- A 2-inch propeller for a guarded drone. It turns anticlockwise seen from above and lifts toward its motor, which hangs above it.
- The steel shaft is 1.5 mm across and comes down from the motor. Its last 2.8 mm has a straight knurl.
- The motor's flat end face, 13.2 mm across, is 5 mm above the shaft's tip.
- The guard's bore round it is 53 mm at its narrowest.
- Duty: 2.7 N of thrust and 11 mN m at 60,000 rpm; hover near 25,000 rpm.
- The pilot changes it without tools for screws.
- Knocks against twigs and walls. We need 10,000 a year.

Blades that get knocked should bend before they break, so I mould this in polycarbonate. It has three blades and is 50.8 mm across, which leaves 1.1 mm to the guard.

Speed sizes the root. At 60,000 rpm I estimate a pull of 189 N on each blade, so the root thickens, measured upright, from 1.7 mm at 9 mm radius to 4.5 mm inside the hub. That should hold the stress near 39 MPa, against 62 at yield. Further out the mould sizes the blade: the least that it fills is 1.15 mm, and a blade of 1.15 mm upright would be only 1.06 mm square to its slope at 18.5 mm radius. So the blade is 1.4 mm thick at 12 mm radius and 1.35 mm from 15 mm outward, also measured upright, and tapers to 0.4 mm at its edges. Between the tapers that leaves about 1.18 mm square to the slope, even where the camber steepens it.

The hub is 8.6 mm across and 5 mm high, and is simply pressed on. The thrust pushes it further on, so the bore has a floor 1 mm up for the shaft to stop against, with a vent through it. Three small ribs in the 1.49 mm bore crush on the knurl. At a steady 60,000 rpm they carry 11 / 0.75 = 15 N round the shaft. Speeding up loads them harder, so their grip is to be tested.

The model, in build123d:

```python
"""Propeller CCW. z = 0 is the hub's lower face, 1 mm below the shaft's tip; the motor is above.

PLATE_Z, the motor's seat, and PROP_Z, the hub's lower face, are heights in the whole drone; SHAFT_TIP counts from the seat.
"""

import functools
from math import radians, tan
from build123d import *

DRAFT = 0.6
PLATE_Z = 29.5
SHAFT_D = 1.5
SHAFT_TIP = -15.1
PROP_D, BLADES, PROP_Z, HUB_D, HUB_H = 50.8, 3, 13.4, 8.6, 5
HUB_BORE, HUB_VENT_D, HUB_FLOOR, HUB_LEAD_IN = SHAFT_D - 0.01, 0.8, PLATE_Z + SHAFT_TIP - PROP_Z, 0.3
HUB_RIB_R, HUB_CRUSH = 0.2, 0.05  # ribs still grip in a bore at the wide end of the moulding's scatter; a tighter bore would crack
HUB_HOLE_D, HUB_HOLE_R, BLADE_EDGE = 1.6, 2.6, 0.4
CHORD = [-1, -0.85, -0.55, 0, 0.55, 0.85, 1]
AEROFOIL = [0, 0.75, 1, 1, 1, 0.75, 0]  # share of the full thickness at each place on the chord; a longer taper would not fill
BLADE = [  # radius, width in plan, height of the trailing and of the leading edge, upright thickness, camber
    (2.6, 6.4, 2.1, 2.9, 4.5, 0), (3.9, 6.2, 1.8, 3.6, 3.8, 0), (5.2, 6.4, 1.5, 4.4, 3, 0.05), (6.5, 7.2, 1.1, 5.2, 2.3, 0.1),
    (9, 9, 0.7, 6.2, 1.7, 0.2), (12, 11.2, 0.5, 6.7, 1.4, 0.3), (15, 11.8, 0.5, 6.1, 1.35, 0.4),
    (18.5, 10.6, 0.6, 5, 1.35, 0.4), (22, 8.7, 1, 4.1, 1.35, 0.3), (25.8, 6.4, 1.5, 3.4, 1.35, 0.2)]  # square to the slope this stays over 1.15, the least wall that fills
BLADE_SPANS = BLADE[:4], BLADE[3:]  # root and aerofoil
UP = (Align.CENTER, Align.CENTER, Align.MIN)
SLOPE = tan(radians(DRAFT))


def level(z):
    return Plane.XY.offset(z)


def blade_section(r, width, low, high, thickness, camber):
    """The blade across its radius; the leading edge is at +y."""
    depths = [BLADE_EDGE + share * (thickness - BLADE_EDGE) for share in AEROFOIL]
    upper, lower = ([Vector(r, s * width / 2, (low + high + s * (high - low) + way * t) / 2 + camber * (1 - s * s)) for s, t in zip(CHORD, depths)] for way in (1, -1))
    return Face(Wire([Edge.make_spline(upper, parameters=CHORD), Edge.make_line(upper[-1], lower[-1]), Edge.make_spline(lower[::-1], parameters=CHORD), Edge.make_line(lower[0], upper[0])]))


@functools.cache
def make_propeller_ccw():
    with BuildPart() as blade:
        for span in BLADE_SPANS:
            loft([blade_section(*row) for row in span])
        Cylinder(PROP_D / 2, 30, rotation=(0, 0, 180), mode=Mode.INTERSECT)
    with BuildPart() as propeller:
        Cone(HUB_D / 2, HUB_D / 2 - SLOPE * HUB_H, HUB_H, rotation=(0, 0, 60), align=UP)
        with PolarLocations(0, BLADES):
            add(blade.part)
        # pressed on the 1.5 mm shaft, whose knurl bites into the ribs and drives it; the thrust pushes it on, against the bore's floor
        with BuildSketch(level(HUB_FLOOR)):
            Circle(HUB_BORE / 2)
            with PolarLocations(SHAFT_D / 2 - HUB_CRUSH + HUB_RIB_R, BLADES):
                Circle(HUB_RIB_R, mode=Mode.SUBTRACT)
        extrude(amount=HUB_H, mode=Mode.SUBTRACT)
        with Locations(level(HUB_H)):
            CounterSinkHole(HUB_VENT_D / 2, SHAFT_D / 2 + HUB_LEAD_IN, counter_sink_angle=90)
        with PolarLocations(HUB_HOLE_R, BLADES, start_angle=60):
            Cone(HUB_HOLE_D / 2 - SLOPE * HUB_H, HUB_HOLE_D / 2, HUB_H, align=UP, mode=Mode.SUBTRACT)
    return propeller.part


result = make_propeller_ccw()
```
